A toy stag beetle needs a right feeler that children will tug and bend, and that must leave no sharp point under EN 71-1. It stands in a notch 3.8 mm wide in the head's 1.2 mm thick face. Measured from the middle of the notch's floor at the outer face, the notch is open upward for assembly until a cover closes it 3.3 mm up. Behind the face, the root of a jaw runs past 3.0 mm inboard; in front, that jaw curves out to 11 mm outboard, and the feeler has to show beside it. 120,000 are needed a year.

Being tugged and bent decides the material: a soft PVC, injection moulded in one piece, gives way under a hand and springs back.

A tab 3.6 mm wide and 2.4 mm high drops into the notch with 0.1 mm at each side and is glued. Glue alone should not take a pull, so the tab ends in a head 2 mm thick behind the face. The head reaches 2.2 mm below the notch's floor and 0.8 mm past its inboard edge, and still clears the jaw's root by 0.3 mm.

Outside, the first limb runs sideways behind the jaw, up to 3.5 mm thick. It then turns at an elbow into an 11 mm club that points forward, outboard of the jaw. The club is 4.4 mm across with a round end, so there is no point to test. Three rings at its neck and three grooves 0.25 mm deep give it an insect's look.

The model, in build123d:

```python
"""Right antenna. The middle of the notch's floor at the outer face is at (-33.2, 14.4, 22); -X is forward, +Y outboard, +Z up."""

import functools
from build123d import *

RIB_DRAFT = 0.6
FACE_X = -33.2
SCAPE = [(-35, 14.6, 23.2, 2.2, 2), (-35.2, 17.8, 24.1, 3, 2.9), (-35.5, 21.4, 25.9, 3.4, 3.2), (-35.5, 24.8, 27.2, 3.5, 3.3), (-36.6, 27.3, 27.6, 3.2, 3.1),
         (-38.4, 28.2, 27.7, 2.6, 2.6)]  # x, y, z, width, height
CLUB_FROM, CLUB_TO = (-37.4, 27.8, 27.7), (-48, 30.8, 28.1)
CLUB_NECK_R, CLUB_R, CLUB_START = 1.4, 2.2, 3.6
CLUB_RINGS, CLUB_RING_R = (1.1, 2, 2.9), 1.65
CLUB_GROOVES, CLUB_GROOVE_DEPTH = (6.1, 7.2, 8.3), 0.25
ANTENNA_TAB_Y, ANTENNA_TAB_W, ANTENNA_TAB_Z, ANTENNA_TAB_T = 14.4, 3.6, 22, 2.4
ANTENNA_HEAD_X, ANTENNA_HEAD_T, ANTENNA_HEAD_Y, ANTENNA_HEAD_Z = -31.75, 2, (11.7, 16.2), 19.8  # a head behind the face takes a pull


def up(z):
    return Plane.XY.offset(z)


def down(z):
    """Faces down; its Y is the piece's -Y."""
    return Plane((0, 0, z), x_dir=(1, 0, 0), z_dir=(0, 0, -1))


def limb(stations, ruled=False):
    """A round, slightly keeled body through stations of x, y, z, width, height."""
    spine = Edge.make_spline([s[:3] for s in stations], parameters=list(range(len(stations))))
    rings = []
    for k, (x, y, z, width, height) in enumerate(stations):
        along = Vector(spine.geom_adaptor().DN(k, 1)).normalized()
        across = along.cross(Vector(0, 0, 1)).normalized()
        outline = [(0, -1), (0.7, -0.7), (1, 0), (0.64, 0.62), (0, 1), (-0.64, 0.62), (-1, 0), (-0.7, -0.7)]
        points = [Vector(x, y, z) + across * u * width / 2 + across.cross(along) * v * height / 2 for u, v in outline]
        rings.append(Wire(Edge.make_spline(points, periodic=True, parameters=list(range(9)))))
    return Solid.make_loft(rings, ruled)


@functools.cache
def make_right_antenna():
    start, way = Vector(CLUB_FROM), Vector(CLUB_TO) - Vector(CLUB_FROM)
    tip, neck = way.length, CLUB_NECK_R
    rings = [p for x in CLUB_RINGS for p in ((x - 0.4, neck), (x - 0.15, CLUB_RING_R), (x + 0.15, CLUB_RING_R), (x + 0.4, neck))]
    grooves = [p for x in CLUB_GROOVES for p in ((x - 0.3, CLUB_R), (x, CLUB_R - CLUB_GROOVE_DEPTH), (x + 0.3, CLUB_R))]
    with BuildPart() as antenna:
        add(limb(SCAPE))
        with BuildSketch(Plane(start, x_dir=way, z_dir=way.cross(Vector(0, 0, -1)))):
            with BuildLine():
                Polyline((tip, 0), (0, 0), (0, neck - 0.3), *rings, (CLUB_START, neck))
                TangentArc((CLUB_START + 1.8, CLUB_R), (CLUB_START, neck), tangent=(-1, 0))
                Polyline((CLUB_START + 1.8, CLUB_R), *grooves, (tip - CLUB_R, CLUB_R))
                TangentArc((tip - CLUB_R, CLUB_R), (tip, 0), tangent=(1, 0))
            make_face()
        revolve(axis=Axis(start, way))
        with BuildSketch(up(ANTENNA_TAB_Z)):
            with Locations((ANTENNA_HEAD_X + 1.2, ANTENNA_TAB_Y)):
                RectangleRounded(ANTENNA_HEAD_X + 4.2 - FACE_X, ANTENNA_TAB_W, 1.2, align=(Align.MAX, Align.CENTER))
        extrude(amount=ANTENNA_TAB_T)
        with BuildSketch(down(ANTENNA_TAB_Z + ANTENNA_TAB_T)):
            with Locations((ANTENNA_HEAD_X + ANTENNA_HEAD_T / 2, -sum(ANTENNA_HEAD_Y) / 2)):
                Rectangle(ANTENNA_HEAD_T, ANTENNA_HEAD_Y[1] - ANTENNA_HEAD_Y[0])
        extrude(amount=ANTENNA_TAB_Z + ANTENNA_TAB_T - ANTENNA_HEAD_Z, taper=RIB_DRAFT)
    return antenna.part


result = make_right_antenna()
```
